An outdoor generator set is lifted by a frame across its middle; this upright on the control side links the frame's beam to the base and carries 30 kN. Measured from its centre line, its outside face and the deck, door openings start 125 mm to each side, from 110 to 1,535 mm up; each door's seal presses on a face 48 mm in, 8 to 22 mm into the opening, and its latch cam hooks in 52 mm deep at 822 mm up, to within 10 mm of the opening's edge. Door sills and headers join at the sides with M8 screws, 27 mm in, at 55 and 1,670 mm; the 242 mm wide beam ends at 1,888 mm, a sole plate of that width lies at the foot, and two ribs, 80 × 6 mm, run between them. A 22 mm stop button sits on the centre line at 1,080 mm, and 150 are needed yearly.

The post is both a lifting member and the frame of two doors, so one folded section does both. It is a channel of 4 mm S235, 250 mm wide and 1,888 mm high, laser cut and folded. Between its flanges are 242 mm, so beam and sole plate fit inside and are welded there; the frame is powder coated after welding.

At the M8 holes about 1,220 mm² of the channel remain, and 30,000 / 1,220 = 25 MPa. The flanges are only 43 mm deep, so the ribs give most of the stiffness against bending.

Between 136 and 1,509 mm up, the flanges run on to 48 mm and turn outward as 25 mm lips. The seals press on the front of the lips. The latch cams hook behind them with 15 mm of overlap, and the 4 mm thickness puts that back face at the required 52 mm.

The stop button has a 22.5 mm hole in the outside face, so it can be pressed while all doors are shut.

The part in FreeCAD (millimetres):

```python
"""Far post."""

import math

import FreeCAD as App
import Part
from FreeCAD import Vector

WALL_H = 1940
CLEAR = {4: 4.5, 5: 5.5, 6: 6.6, 8: 9, 10: 11, 12: 13.5, 16: 18}  # clearance hole for each thread
SHEET = 2
FLANGE = 44
BOLT_LINE = 27
REBATE, LIP = 48, 25  # the step that a door shuts on
POST_W = 250
SILL_H, DOOR_H = 110, 1425
HEADER_Z = SILL_H + DOOR_H
NOTCH_DEPTH, NOTCH_BOLT_Z = 50, WALL_H - 24
JAMB_BOLT_Z = (55, 1670, NOTCH_BOLT_Z)
POST_T, POST_H = 4, WALL_H - NOTCH_DEPTH - SHEET
STOP_Z = 1080
X, Y, Z = Vector(1, 0, 0), Vector(0, 1, 0), Vector(0, 0, 1)


def within(values, start, size):
    """Those of the values that fall on a piece, measured from its start."""
    return [v - start for v in values if start < v < start + size]


def outline(points):
    """A polygon; a third number rounds that corner."""
    corners = [Vector(p[0], p[1], 0) for p in points]
    bends = []
    for i, corner in enumerate(corners):
        radius = points[i][2] if len(points[i]) == 3 else 0
        before = (corners[i - 1] - corner).normalize()
        after = (corners[(i + 1) % len(corners)] - corner).normalize()
        # all corners are square
        middle = corner + (before + after) * (radius * (1 - math.sqrt(0.5)))
        bends.append((radius, corner + before * radius, middle, corner + after * radius))
    edges = []
    for i, (radius, start, middle, end) in enumerate(bends):
        edges.append(Part.LineSegment(bends[i - 1][3], start).toShape())
        if radius:
            edges.append(Part.Arc(start, middle, end).toShape())
    return Part.Face(Part.Wire(edges))


def prism(span, points):
    face = outline(points)
    face.translate(Z * span[0])
    return face.extrude(Z * (span[1] - span[0]))


def channel(width, tip, height, t):
    """A U of folded sheet, with its web on y = 0."""
    x = width / 2
    return prism((0, height), [
        (-x, tip), (-x, 0, 2 * t), (x, 0, 2 * t), (x, tip),
        (x - t, tip), (x - t, t, t), (-x + t, t, t), (-x + t, tip),
    ])


def seam_holes(x, heights):
    return [
        Part.makeCylinder(CLEAR[8] / 2, 2 * POST_T, Vector(x - POST_T, BOLT_LINE, z), X)
        for z in heights
    ]


def jamb(x, way, t=SHEET):
    """The flange at x runs on as a lip into the door opening."""
    return prism((SILL_H + LIP + 1, HEADER_Z - LIP - 1), [
        (x, LIP), (x, REBATE, t), (x + way * LIP, REBATE),
        (x + way * LIP, REBATE + t), (x - way * t, REBATE + t, 2 * t), (x - way * t, LIP),
    ])


def make_near_post():
    post = channel(POST_W, FLANGE - 1, POST_H, POST_T)
    jambs, holes = [], []
    for way in (-1, 1):
        jambs.append(jamb(way * POST_W / 2, way, POST_T))
        holes += seam_holes(way * POST_W / 2, within(JAMB_BOLT_Z, 0, POST_H))
    return post.multiFuse(jambs).removeSplitter().cut(holes)


# 22 mm hole for the stop button
stop_hole = Part.makeCylinder(22.5 / 2, POST_T, Vector(0, 0, STOP_Z), Y)

result = make_near_post().cut(stop_hole)
Part.show(result)
```
